Design the fixed tube in which a telescope's eyepiece tube slides during focusing. Zero is its seat on the barrel; distances run towards the eye.

At zero it screws into an M37 × 0.75 internal thread, 10 mm deep. The sliding tube is 31.75 mm across and must move 47 mm without turning, with firm stops at both ends. Its front end lies at −13 mm when home and at 34 mm when out. A 4.8 mm pin stands out of it sideways, with its centre at 56.5 mm when home.

Two rings with 36 mm bores sit outside: a plain one from 48 to 53 mm, and the focus ring, 54 mm long, which turns behind it and drives the pin. A nut with an M35 × 0.75 thread, 10 mm deep, closes the row and must leave the focus ring 0.2 mm of end play. Near the nut's rear end a felt ring, squeezed by 0.15 mm all round, bears on the sliding tube from 159 to 164 mm. No wobble should be felt at the eyepiece. The part in front of the rings is visible, at 38.1 mm diameter. 500 a year.

Wobble depends on how long the sliding tube is held. The bore fits it, at 31.95 mm, from 38 mm to the rear end: 78 mm of guidance with 0.2 mm of play. The eyepiece tube's front end never enters that length, so the support is the same at both ends of travel. Further forward the bore is relieved by 2 mm.

The bore alone doesn't keep wobble from being felt: with the tube out, the eyepiece sits 100 mm behind the bore and could move by 2 × (0.1 + 100 × 0.2 / 78) = 0.7 mm. The felt in the nut presses on the tube from all sides and takes up this slack, though a firm push still squeezes it and moves the eyepiece.

One slot, 4.9 mm wide with round ends, guides the pin and keeps the tube from turning. Its end centres are 47 mm apart, so the slot is also both stops. Behind it the threaded end remains a closed ring.

Outside, a 35.92 mm journal carries the two rings. They start against the step from 38.1 mm, and the nut seats on a shoulder at 107.2 mm, which sets the 0.2 mm of end play whatever the nut's tightness.

The tube is turned from C360 brass, journal and bore in one chucking so that they run true, and the slot is milled afterwards.

CAD program (OpenSCAD, mm):

```openscad
// Guide tube.

$fn = 96;

FINE = 0.75;
SPIGOT_L = 9;
GUIDE_M = 37;
NUT_M = 35;
GUIDE_D = 38.1;
GUIDE_L = 48;
RING_L = 54;
THRUST_L = 5;
GUIDE_BORE = 31.95;
GUIDE_RELIEF = 38;
JOURNAL_D = 36;
END_PLAY = 0.2;
STROKE = 47;
SLOT_W = 4.9;
RING_Z = GUIDE_L + THRUST_L;  // the ring's front face, along the guide tube
NUT_SEAT = RING_Z + RING_L + END_PLAY;
eps = 0.01;

// Half profile of a rod, to be revolved: x is the radius, y runs along the tube.
module rod(d, z0, z1) {
    polygon([[0, z0], [d / 2, z0], [d / 2, z1], [0, z1]]);
}

// Half profile of a thread at its major diameter, with lead-in and relief.
module male(d, start, end, pitch = FINE, relief = 1.5) {
    dir = sign(end - start);
    runout = end - dir * relief;
    lead = 0.6 * pitch;
    polygon([
        [0, start],
        [d / 2 - lead, start],
        [d / 2, start + dir * lead],
        [d / 2, runout],
        [0, runout]
    ]);
    rod(d - 1.4 * pitch, runout, end);
}

module guide() {
    rotate_extrude()
        difference() {
            union() {
                rod(GUIDE_D, 0, GUIDE_L);
                rod(JOURNAL_D - 0.08, GUIDE_L, NUT_SEAT);
                male(GUIDE_M, -SPIGOT_L, 0);
                male(NUT_M, NUT_SEAT + SPIGOT_L, NUT_SEAT);
            }
            rod(GUIDE_BORE, -SPIGOT_L - eps, NUT_SEAT + SPIGOT_L + eps);
            rod(GUIDE_BORE + 2, -SPIGOT_L - eps, GUIDE_RELIEF);
        }
}

// the pin's slot, whose ends stop the drawtube
module slot() {
    translate([0, 0, RING_Z + RING_L / 2])
        rotate([90, 0, 90])
            linear_extrude(height = GUIDE_D)
                hull()
                    for (y = [-STROKE / 2, STROKE / 2])
                        translate([0, y])
                            circle(d = SLOT_W);
}

difference() {
    guide();
    slot();
}
```
